Under a field drone, a crossbar ties the left leg to the right one. This part is one half of the joint between leg and bar; its partner closes it from the other side.

Datum: the point where the two axes cross.
- Leg: 25 mm tube that runs through, 6.8 degrees off square to the bar. It has a 5.2 mm hole at the datum.
- Bar: 20 mm tube that ends 16.2 mm from the datum. It has a 4.5 mm hole at 34 mm.
- Both holes run square to the plane of the two tubes.
- A hard landing puts 750 N on a leg that leans 7 degrees, so its foot is pushed outward with about 92 N. The bar crosses the front leg 265 mm up, 211 mm below the mouth of the socket that grips the leg's top 42 mm. If the leg gives there like a hinge, the bar is pulled with 92 × 476 / 211 = about 208 N; if it is held stiffly, with 92 × (1 + 1.5 × 265 / 211) = about 265 N.
- No welding: the tubes arrive finished. Rain, mud and fertiliser.
- 160,000 a year.

Finished tubes that can't be welded call for a clamp. I split it in the plane of both axes: each half is then an open shell that leaves a simple mould without slides. Glass-filled nylon doesn't corrode.

The leg's sleeve is 42 mm long and the bar's arm reaches 48 mm from the datum, so it covers almost 32 mm of bar. Both bores are 0.1 mm over their tubes, in walls of about 3.5 mm. The parting face stops 0.4 mm short of the middle plane, so that the bolts close the shells on the tubes and not on each other.

Two holes, which taper inward from 4.8 mm at the leg and 4.7 mm at the bar and are nowhere under 4.5 mm, take M4 bolts through the leg and through the bar, so the 265 N doesn't depend on friction. Because the leg isn't square to the bar, the two halves are mirror images.

The part in OpenSCAD (millimetres):

```openscad
// Leg tee back.

$fn = 96;

DRAFT = 1;
LEG_D = 25;
LEG_LEAN = 7;
LEG_SOCKET = 32;
BAR_D = 20;
TEE_HALF = 22;
TEE_REACH = 48;
TEE_BOLT = 34;
TEE_GAP = 0.4;
TEE_SLEEVE = [0.2 - LEG_LEAN, 0, 0];  // the crossbar lies along y
BAR_SOCKET = BAR_D + 7;
ALONG_Y = [-90, 0, 0];
eps = 0.01;

// A profile of [radius, z], revolved.
module turned(profile) {
    rotate_extrude() polygon(profile);
}

module tee_skin() {
    rotate(TEE_SLEEVE)
        turned([
            [0, -TEE_HALF],
            [LEG_SOCKET / 2, 1 - TEE_HALF],
            [LEG_SOCKET / 2, TEE_HALF - 1],
            [0, TEE_HALF]
        ]);
    rotate(ALONG_Y)
        turned([
            [0, 0],
            [BAR_SOCKET / 2, 0],
            [BAR_SOCKET / 2, TEE_REACH],
            [0, TEE_REACH + 0.5]
        ]);
}

// Cored bolt holes along x, narrowing toward the joint.
module bolt_holes(d) {
    depth = LEG_SOCKET / 2;
    for (y = [0, TEE_BOLT])
        translate([0, y, 0])
            rotate([0, 90, 0])
                cylinder(
                    h = depth + eps,
                    r1 = d / 2 - depth * tan(DRAFT),
                    r2 = d / 2 + eps * tan(DRAFT)
                );
}

// The half at x > 0; two bolts draw the pair shut on leg and crossbar.
module leg_tee_half() {
    room = 2 * (TEE_REACH + 2);
    difference() {
        intersection() {
            tee_skin();
            translate([TEE_GAP, -room / 2, -room / 2]) cube(room);
        }
        rotate(TEE_SLEEVE)
            cylinder(h = 2 * (TEE_HALF + eps), d = LEG_D + 0.1, center = true);
        rotate(ALONG_Y)
            cylinder(h = TEE_REACH + 1, d = BAR_D + 0.1);
        bolt_holes(4.8);
    }
}

mirror([1, 0, 0]) leg_tee_half();
```
